Flat walls and floors must never touch the four propellers of a 26 g toy quadcopter, which flies into walls at 2 m/s; this part keeps them off. Heights count from the joint of the body's shells, radii from the craft's centre: on each diagonal the lower shell offers a flat seat at height 0, 4.2 mm wide and out to 53.1 mm, with a 1.5 mm peg 1.1 mm high at 44.0 mm and a 1.4 mm screw standing 4 mm proud at 51.1 mm, and opposite pegs may be ±0.35 mm out over their 88 mm. Round each motor axis, at 29.3 mm, stand an 8.3 mm collar with a notch 2.6 mm wide and 1.35 mm high on its outer side, and a 37 mm propeller with blades at heights 11.2 to 14.6 mm and a hub up to 15.9 mm. The whole may span 115 mm and reach height 20.4 mm; 200,000 a year.

One closed rail goes round all four propellers, since four separate rings would need about half as much rail again. It is 2.3 mm wide and 2.7 mm high, with its top at 16.4 mm, so an overturned craft rests on the rail and the hubs clear the floor by 0.5 mm. Scallops between the propellers bring the width from 106.6 to 101 mm.

Four struts lie on the seats and turn up with a 3 mm inside bend. The posts leave 2.1 mm to the blade tips. I choose an impact grade of polypropylene, injection moulded, because it bends and recovers where a stiffer plastic would crack.

Each peg gets a slot 1.68 mm wide and 2.1 mm long that points outward. Two opposite slots take up nearly 0.6 mm either way, more than the scatter, and the four together keep the guard centred. A tongue in the collar's notch holds down the strut's inner end.

The part in FreeCAD (millimetres):

```python
"""Guard, the right way up on the craft's centre line. The joint of the body's shells, from which the heights count, is at z = 11.6."""

import math
import FreeCAD as App
import Part
from FreeCAD import Vector

MOTOR_XY = 20.7
POD_R = MOTOR_XY * math.sqrt(2)
ARMS = {"rear left": 45, "rear right": 135, "front right": 225, "front left": 315}
SEAM_Z = 11.6
WALL = 1.0
DRAFT = 1.0
LEAN = math.tan(math.radians(DRAFT))
MOTOR_D = 6.0
COLLAR_D = 8.3
GUARD_R, GUARD_TOP_Z, RAIL_W, RAIL_H, RAIL_ROUND = 53.3, 28.0, 2.3, 2.7, 0.6
SCALLOP_R, SCALLOP_IN, CORNER_R = 19.0, 42.6, 2.6
STRUT_W = 4.2
STRUT_TOP_Z = 13.8
STRUT_ROUND = 0.4
POST_T, POST_TOP_T, ELBOW_R = 3.4, 2.6, 3.0
POST_R = GUARD_R - 0.2  # the post's outer face at the seam
TONGUE_W, TONGUE_H = 2.4, 1.2
PEG_D, PEG_H, PEG_R, GUARD_PLAY = 1.5, 1.1, 44.0, 0.15  # with its four screws out, the guard flexes off pegs and collars
PEG_SLOT_L = 2.1  # each peg stands in a slot along its strut: the four centre the guard and leave it free to shrink
PILOT_D = 1.1
POST_SCREW_L, POST_SCREW_R, POST_SEAT_Z = 5.0, POST_R - POST_T / 2 - 0.3, SEAM_Z - WALL
ORIGIN, Z_AXIS = Vector(0, 0, 0), Vector(0, 0, 1)


def four(part):
    """One copy on each arm."""
    return [part.rotated(ORIGIN, Z_AXIS, angle) for angle in ARMS.values()]


def arc(a, b, c):
    return Part.Arc(a, b, c).toShape()


def block(x0, x1, y0, y1, z0, z1, taper=DRAFT):
    """A drafted block that narrows from z0 toward z1, up or down."""
    sections = []
    for z, inset in [(z0, 0), (z1, abs(z1 - z0) * math.tan(math.radians(taper)))]:
        a, b, c, d = x0 + inset, x1 - inset, y0 + inset, y1 - inset
        sections.append(Part.makePolygon([Vector(a, c, z), Vector(b, c, z), Vector(b, d, z), Vector(a, d, z), Vector(a, c, z)]))
    return Part.makeLoft(sections, True, True)


def pin(d, at, z0, z1, lead):
    """A drafted pin or hole, d across at z0 and narrowing up to z1; lead: a chamfer that widens it at z0."""
    tip = d / 2 - (z1 - z0) * LEAN
    profile = [(0, z0), (d / 2 + lead, z0), (d / 2, z0 + lead), (tip, z1), (0, z1), (0, z0)]
    face = Part.Face(Part.makePolygon([Vector(r, 0, z) for r, z in profile]))
    return face.revolve(ORIGIN, Z_AXIS, 360).translated(Vector(*at, 0))


def guard_plan(inset):
    outer_r, scallop_r = GUARD_R - inset, SCALLOP_R + inset
    corner_r = max(CORNER_R - inset, 0.6)
    scallop = Vector(SCALLOP_IN + SCALLOP_R, 0, 0)
    # The corner's round touches the outer circle from inside and the scallop from outside
    reach = outer_r - corner_r
    angle = math.acos((reach**2 + scallop.x**2 - (scallop_r + corner_r) ** 2) / (2 * reach * scallop.x))
    outward = Vector(math.cos(angle), math.sin(angle), 0)
    centre = outward * reach
    inward = (scallop - centre).normalize()
    start = centre + inward * corner_r
    middle = centre + (outward + inward).normalize() * corner_r
    end = outward * outer_r

    def flip(p):
        return Vector(p.x, -p.y, 0)

    quarter = [
        arc(flip(end), flip(middle), flip(start)),
        arc(flip(start), Vector(scallop.x - scallop_r, 0, 0), start),
        arc(start, middle, end),
        arc(end, Vector(outer_r * math.sqrt(0.5), outer_r * math.sqrt(0.5), 0), Vector(end.y, end.x, 0)),
    ]
    edges = [edge.rotated(ORIGIN, Z_AXIS, turn) for turn in (0, 90, 180, 270) for edge in quarter]
    return Part.Face(Part.Wire(edges))


def strut_side():
    """The strut's upper and inner faces in side view: along the top, round the elbow, up the post."""
    inner = POST_R - POST_T
    corner = Vector(inner, 0, STRUT_TOP_Z)
    knee = Vector(inner + (GUARD_TOP_Z - RAIL_H - STRUT_TOP_Z) * LEAN, 0, GUARD_TOP_Z - RAIL_H + 0.5)
    up = (knee - corner).normalize()
    setback = ELBOW_R / math.tan(math.acos(-up.x) / 2)
    bend_start = corner - Vector(setback, 0, 0)
    bend_end = corner + up * setback
    centre = bend_start + Vector(0, 0, ELBOW_R)
    bend_middle = centre + (corner - centre).normalize() * ELBOW_R
    shoulder = Vector(GUARD_R - POST_TOP_T, 0, GUARD_TOP_Z - 0.3)
    top = Vector(GUARD_R - POST_TOP_T + 0.9, 0, GUARD_TOP_Z + 1)
    return [
        Part.makeLine(Vector(POD_R, 0, STRUT_TOP_Z), bend_start),
        arc(bend_start, bend_middle, bend_end),
        Part.makeLine(bend_end, knee),
        Part.makeLine(knee, shoulder),
        Part.makeLine(shoulder, top),
    ]


def slot(length, width, z):
    x, r = (length - width) / 2, width / 2
    a, b = Vector(PEG_R - x, -r, z), Vector(PEG_R + x, -r, z)
    c, d = Vector(PEG_R + x, r, z), Vector(PEG_R - x, r, z)
    return Part.Wire([
        Part.makeLine(a, b),
        arc(b, Vector(PEG_R + x + r, 0, z), c),
        Part.makeLine(c, d),
        arc(d, Vector(PEG_R - x - r, 0, z), a),
    ])


def peg_slot():
    """A drafted slot along the strut, with a lead-in at its mouth."""
    width, depth, lead = PEG_D + GUARD_PLAY + 0.03, PEG_H + 0.2, 0.15
    sections = [
        slot(PEG_SLOT_L + 2 * grow, width + 2 * grow, z)
        for z, grow in [(SEAM_Z, lead), (SEAM_Z + lead, 0), (SEAM_Z + depth, -depth * LEAN)]
    ]
    return Part.makeLoft(sections, True, True)


rise = GUARD_TOP_Z - SEAM_Z
rail = guard_plan(0).extrude(Vector(0, 0, RAIL_H)).cut(guard_plan(RAIL_W).extrude(Vector(0, 0, RAIL_H)))
rail = rail.translated(Vector(0, 0, GUARD_TOP_Z - RAIL_H))
rail = rail.makeFillet(RAIL_ROUND, [e for e in rail.Edges if e.CenterOfMass.z > GUARD_TOP_Z - 0.01])

side = strut_side()
back = Part.makePolygon([
    Vector(GUARD_R - POST_TOP_T + 0.9, 0, GUARD_TOP_Z + 1),
    Vector(POD_R, 0, GUARD_TOP_Z + 1),
    Vector(POD_R, 0, STRUT_TOP_Z),
])
hollow = Part.Face(Part.Wire(side + back.Edges)).extrude(Vector(0, 2 * STRUT_W, 0))
hollow = hollow.translated(Vector(0, -STRUT_W, 0))

half = STRUT_W / 2 + rise * LEAN / 2
strut = block(POD_R + 1, POST_R + rise * LEAN / 2, -half, half, GUARD_TOP_Z, SEAM_Z, taper=DRAFT / 2)
strut = strut.cut(hollow)
rounded = []
for e in strut.Edges:
    c = e.CenterOfMass
    if abs(c.y) > STRUT_W / 2 - 0.1 and POD_R + 2 < c.x < POST_R - 1 and SEAM_Z + 1 < c.z < GUARD_TOP_Z - RAIL_H:
        rounded.append(e)
strut = strut.makeFillet(STRUT_ROUND, rounded)
# The post runs out under the rail's rounded rim
rim_base = Vector(0, 0, GUARD_TOP_Z - RAIL_H / 2)
rim = Part.makeCylinder(GUARD_R + 1, RAIL_H / 2 + 1, rim_base)
rim = rim.cut(Part.makeCylinder(GUARD_R - RAIL_ROUND - 0.1, RAIL_H / 2 + 1, rim_base))
strut = strut.cut(rim)
strut = strut.cut(Part.makeCylinder(COLLAR_D / 2 + GUARD_PLAY, RAIL_H + 1, Vector(POD_R, 0, SEAM_Z)))
# The tongue under the collar, the slot for the peg and the hole for the screw
tongue = block(POD_R + MOTOR_D / 2 + 0.2, POD_R + COLLAR_D / 2 + 1, -TONGUE_W / 2, TONGUE_W / 2, SEAM_Z, SEAM_Z + TONGUE_H)
strut = strut.fuse(tongue).removeSplitter()
strut = strut.cut(peg_slot())
strut = strut.cut(pin(PILOT_D + 0.05, (POST_SCREW_R, 0), SEAM_Z, POST_SEAT_Z + POST_SCREW_L + 0.8, lead=0.2))

result = rail.multiFuse(four(strut)).removeSplitter()
Part.show(result)
```
